- Small gear between a micro servo and the ring that opens a seed outlet.
- Mates with external teeth on the ring: 60-tooth size, module 1.5, 20°, profile shift −0.45, 6.5 mm wide. Centre distance 52.5 mm.
- The ring must turn 15° for 90° of the servo.
- Servo shaft: 21-tooth spline, 4.8 mm across and 3 mm long, with an M2 thread in its end. Keep 0.3 mm off the servo's boss.
- An M2 × 5 screw holds the gear; its head is 3.8 mm wide and 2 mm high. Leaves swing past 0.7 mm beyond the gear's free face, so the head may not stand out.
- Torque: 0.08 N m in use, 0.23 N m stalled, at up to 600°/s.
- Dust, no lubrication. 20 a year.

Turning the ring 15° for 90° at the servo is 1:6, so the gear has 10 teeth. That few would be undercut at 20°, which starts below a shift of about (17 − 10)/17 = 0.41. I shift the profile by +0.45, which also cancels the ring's −0.45 and keeps the 52.5 mm centres. The addendum is cut to 0.8 module so that the tips stay thick.

Stalled, the teeth carry 0.23 N m / 7.5 mm = 31 N over a 6.5 mm face. Printed PA12 suits that load, runs dry, and needs no mould or hob for 20 pieces.

Printing cannot form a clean 21-tooth spline at this size. I drill the bore to 4.5 mm, 2.7 mm deep, and the servo's 4.8 mm metal spline cuts its own grooves as the gear is pushed on.

From the free face a recess of 4.5 mm, 2 mm deep, sinks the screw's head flush. Between recess and bore 1.8 mm of nylon remains for the screw to clamp.

The model, in build123d:

```python
"""Pinion."""

import math
from build123d import *

RUN = 0.3
MODULE = 1.5
PINION_TEETH = 10
SHIFT = 0.45
PINION_BACKLASH = 0.1
PINION_STUB = 0.8
PINION_T, PINION_RECESS = 6.5, (4.5, 2)  # the screw's head is sunk, clear of the leaves
SPLINE_D = 4.8
SPLINE_H = 3
SPLINE_TEETH, SPLINE_GAP, SPLINE_DRILL = 21, (0.24, 0.3), 4.5
ON_FLOOR = (Align.CENTER, Align.CENTER, Align.MIN)
FROM_X = (Align.MIN, Align.CENTER)


def polar(radius, angle):
    return Vector(radius * math.cos(math.radians(angle)), radius * math.sin(math.radians(angle)))


def tooth(teeth, shift, backlash, height=1):
    """One involute tooth on the x axis, 20 degrees, from just under its root."""
    pitch, angle = MODULE * teeth / 2, math.radians(20)
    base, root, tip = pitch * math.cos(angle), pitch - MODULE * (1.25 - shift), pitch + MODULE * (height + shift)
    involute = lambda a: math.tan(a) - a
    half = lambda r: math.degrees((MODULE * (math.pi / 2 + 2 * shift * math.tan(angle)) - backlash) / 2 / pitch + involute(angle) - involute(math.acos(min(base / r, 1))))
    start = max(base, root - 0.3)
    radii = [start + (tip - start) * (k / 4) ** 1.5 for k in range(5)]
    with BuildSketch(mode=Mode.PRIVATE) as shape:
        with BuildLine():
            for side in (1, -1):
                Spline([polar(r, side * half(r)) for r in radii])
            Line(polar(tip, half(tip)), polar(tip, -half(tip)))
            Polyline(polar(start, half(start)), polar(root - 0.6, half(start)), polar(root - 0.6, -half(start)), polar(start, -half(start)))
        make_face()
    return shape.sketch


with BuildPart() as pinion:
    with BuildSketch():
        Circle(MODULE * (PINION_TEETH / 2 - 1.25 + SHIFT))
        with PolarLocations(0, PINION_TEETH, 90):
            add(tooth(PINION_TEETH, SHIFT, PINION_BACKLASH, PINION_STUB))
    extrude(amount=PINION_T)
    Hole(1.25)  # M2 clearance
    Cylinder(PINION_RECESS[0] / 2, PINION_RECESS[1], align=ON_FLOOR, mode=Mode.SUBTRACT)
    with BuildSketch(Plane.XY.offset(PINION_T)):  # drilled, and drawn with the grooves that the servo's spline cuts as it is pushed on
        Circle(SPLINE_D / 2)
        with PolarLocations(SPLINE_DRILL / 2, SPLINE_TEETH):
            Rectangle(1, SPLINE_GAP[1], align=FROM_X, mode=Mode.SUBTRACT)
    extrude(amount=RUN - SPLINE_H, mode=Mode.SUBTRACT)

result = pinion.part
```
